A wafer robot's turning head needs its lower half: a floor that closes it and carries the lid. Origin on the axis at the deck's top face, z up, millimetres.

- Deck: M4 threads at (43,0), (33,±28), (-3,43), (-42,9), (-31,-30). Dowels of 6 at (-13,±42) rise 3.
- Bearing inner ring, bore 100, pressed on the deck, top at z -2: keep it from climbing off.
- Fixed column rim, 116 to 124 across, top at z -0.5: seal against dust without touching.
- Motor pulleys, 22 across, rise at (22,1.4) and (-22,9.0).
- Tubes and air pass at (9,±41), (-20,-24), 12 wide.
- Two belt tensioners lie on a face at z 4, with M3 screws at (68.2,-30.9), (77.9,-33.4), (-48.8,58.7), (-56.4,65.2).
- Lid: seat at z 19, spigot 209.9 × 2, eight M4 on a 224 circle from 22.5°.
- Lifting eyes limit you to 244 across.

Suction inside is gauged from outside. End-stop blow: 191 N m. Clean air, alcohol wiping; 300 yearly.

This is a round dish with concentric fits on both faces, so I turn it from 6061-T6 and mill the holes. It is anodised black for wiping.

The dish is 238 mm across, 3 mm inside the eyes' limit all round. A 210 mm bore leaves a 14 mm wall, enough for the lid's M4 threads on their 224 mm circle. The floor is 4 mm thick, as the tensioners' face requires.

Under it, a lip 2 mm deep keeps the bearing's inner ring from climbing off the deck. It doesn't clamp the ring, as the floor rests on the deck and leaves the lip no nip; the press fit holds the ring. Outside that lip runs a groove 115 to 125 mm across with a skirt 1.5 mm deep. The column's rim enters it by 1 mm with 0.5 mm of gap, a labyrinth that doesn't rub.

The dowels are 84 mm apart and take 2.3 kN each. With their chamfers they bear on 2.5 mm of floor: 2300 / (6 × 2.5) = about 150 MPa, below the alloy's yield of about 275 MPa.

Deck screws are countersunk to leave the floor flat. Pulley holes are 26 mm. A plugged M4 port in the wall takes the gauge.

The part in CadQuery (millimetres):

```python
"""Turret pan."""

import math
import cadquery as cq

SIDE = {"upper": -1, "lower": 1}
BELT_PITCH = 3
BELT_BACK = 0.8
MOTOR_TEETH = 20
REACH_TEETH = 36
REACH_BELT = 189
COLUMN_BEARING = (100, 116, 8)
IDLER_BEARING = (10, 30, 9)
COLUMN_D = 124
DECK_DOWELS = [(-13, -42), (-13, 42)]
DRIVE_DOWEL_D = 6
COLUMN_BEARING_Z = 603
PAN_SCREWS = [(43, 0), (33, 28), (-3, 43), (-42, 9), (-31, -30), (33, -28)]
CABLE_HOLES, CABLE_HOLE_D = [(9, 41), (9, -41), (-20, -24)], 12  # the third lets the fan draw air from the turret
REACH_MOTOR_X, REACH_CENTRES = 22, 48.9
TURRET_D = 238
TURRET_Z = 613
TURRET_SEAM_Z = 632
PAN_FLOOR = 4
PAN_BORE = 210
PAN_PULLEY_HOLE = 26
LID_BOLTS = 224
PAN_PLUG = (18, 625)  # degrees, height
SHOULDER_X, SHOULDER_Y = 10, 46
MAZE_GAP, PAN_SKIRT = 0.5, (2, 1.5)  # the labyrinths' running gap; wall and height of the skirt round the column's rim
REACH_IDLER_X = 20
SLIDE_SCREWS = [(35, 0), (45, 0)]
M4_CLEARANCE, M4_PITCH, M4_SINK = 4.5, 0.7, 2 * 1.12 * 4
RIM_BREAK = 0.5
WIDE_PILOT_PLAY = 0.12
DOWEL_PLAY = 0.02  # the holes for a pair's free ends take an oversize reamer, so that both pins go in
ABOVE = (0, 0, 1)


def polar(r, angle):
    return r * math.cos(math.radians(angle)), r * math.sin(math.radians(angle))


def pitch_r(teeth):
    return teeth * BELT_PITCH / (2 * math.pi)


def belt_legs(wheels):
    """For wheels (x, y, pitch radius) taken anticlockwise, the radius negative where one presses the belt's back:
    the heading at which the belt meets each, the angle through which it turns there, and the straight run after it."""
    runs = []
    for (x, y, r), (x2, y2, r2) in zip(wheels, wheels[1:] + wheels[:1]):
        span = math.hypot(x2 - x, y2 - y)
        runs.append((math.atan2(y2 - y, x2 - x) - math.asin((r2 - r) / span), math.sqrt(span ** 2 - (r2 - r) ** 2)))
    legs = []
    for k, (_, _, r) in enumerate(wheels):
        way = math.copysign(1, r)
        legs.append((runs[k - 1][0], way * (way * (runs[k][0] - runs[k - 1][0]) % (2 * math.pi)), runs[k][1]))
    return legs


def belt_length(wheels):
    return sum(r * turn + run for (_, _, r), (_, turn, run) in zip(wheels, belt_legs(wheels)))


def two_wheels(first, second, centres):
    return [(0, 0, pitch_r(first)), (centres, 0, pitch_r(second))]


def with_idler(wheels, x, length):
    """Adds an idler at x, pressed in until the belt has its stock length."""
    r, step = IDLER_BEARING[1] / 2 + BELT_BACK, 2
    y = wheels[0][2] + (wheels[1][2] - wheels[0][2]) * x / wheels[1][0] + r
    while step > 1e-6:
        y, step = (y - step, step) if belt_length(wheels + [(x, y - step, -r)]) < length else (y, step / 2)
    return wheels + [(x, y, -r)]


SHOULDER_AT = {arm: (SHOULDER_X, s * SHOULDER_Y) for arm, s in SIDE.items()}
REACH_MOTOR_AT = {arm: (-s * REACH_MOTOR_X, s * (SHOULDER_Y - math.sqrt(REACH_CENTRES ** 2 - (SHOULDER_X + s * REACH_MOTOR_X) ** 2))) for arm, s in SIDE.items()}
REACH_WHEELS = with_idler(two_wheels(MOTOR_TEETH, REACH_TEETH, REACH_CENTRES), REACH_IDLER_X, REACH_BELT)
REACH_BELT_FRAME = {arm: cq.Plane((x, y, 0), (SHOULDER_AT[arm][0] - x, SHOULDER_AT[arm][1] - y, 0), ABOVE) for arm, (x, y) in REACH_MOTOR_AT.items()}
SLIDE_FRAME = {arm: cq.Plane(frame.toWorldCoords((*REACH_WHEELS[2][:2], 0)), frame.yDir, ABOVE) for arm, frame in REACH_BELT_FRAME.items()}

height, clamp = TURRET_SEAM_Z - TURRET_Z, COLUMN_BEARING_Z + COLUMN_BEARING[2] - TURRET_Z
skirt, (wall, drop) = COLUMN_D + 2 * MAZE_GAP, PAN_SKIRT
base = cq.Workplane("XY")
floor = cq.Workplane("XY", origin=(0, 0, PAN_FLOOR))
top = cq.Workplane("XY", origin=(0, 0, height))
port = cq.Workplane(cq.Plane((*polar(TURRET_D / 2, PAN_PLUG[0]), PAN_PLUG[1] - TURRET_Z), ABOVE, (*polar(1, PAN_PLUG[0]), 0)))

pan = (
    base.circle(TURRET_D / 2).extrude(height)
    .edges("%CIRCLE").chamfer(RIM_BREAK)
    .copyWorkplane(top).circle(PAN_BORE / 2).cutBlind(PAN_FLOOR - height)
)

# keeps the bearing's inner ring on the deck
pan = (
    pan.copyWorkplane(base)
    .circle((COLUMN_BEARING[0] + 5) / 2).circle((COLUMN_BEARING[0] + WIDE_PILOT_PLAY) / 2).extrude(clamp)
)

# labyrinth: the column's rim runs in this skirt's groove
pan = (
    pan.copyWorkplane(base)
    .circle(COLUMN_BEARING[1] / 2 - MAZE_GAP).circle((COLUMN_BEARING[0] + 5) / 2).extrude(-drop)
    .copyWorkplane(base)
    .circle(skirt / 2 + wall).circle(skirt / 2).extrude(-drop)
)

pan = (
    pan.copyWorkplane(floor)
    .pushPoints(DECK_DOWELS).circle((DRIVE_DOWEL_D + DOWEL_PLAY) / 2).cutBlind(-PAN_FLOOR)
    .copyWorkplane(floor)
    .pushPoints(list(REACH_MOTOR_AT.values())).circle(PAN_PULLEY_HOLE / 2).cutBlind(-PAN_FLOOR)
    .copyWorkplane(floor)
    .pushPoints(CABLE_HOLES).circle(CABLE_HOLE_D / 2).cutBlind(-PAN_FLOOR)
    .copyWorkplane(floor)
    .pushPoints(PAN_SCREWS).cskHole(M4_CLEARANCE, M4_SINK, 90, depth=PAN_FLOOR)
)

# the tensioners' screws
for frame in SLIDE_FRAME.values():
    pan = (
        pan.copyWorkplane(cq.Workplane(frame).workplane(offset=PAN_FLOOR))
        .pushPoints(SLIDE_SCREWS).circle(3 / 2).cutBlind(-PAN_FLOOR)
    )

# blind threads for the lid, drilled three pitches deeper
pan = (
    pan.copyWorkplane(top)
    .polarArray(LID_BOLTS / 2, 22.5, 360, 8)
    .cboreHole(4 - M4_PITCH, 4, 9, depth=9 + 3 * M4_PITCH)
)

# plugged; the fan's suction is gauged here
pan = (
    pan.copyWorkplane(port)
    .pushPoints([(0, 0)])
    .cskHole(4, M4_SINK, 90, depth=(TURRET_D - PAN_BORE) / 2 + 1)
)

result = pan
```
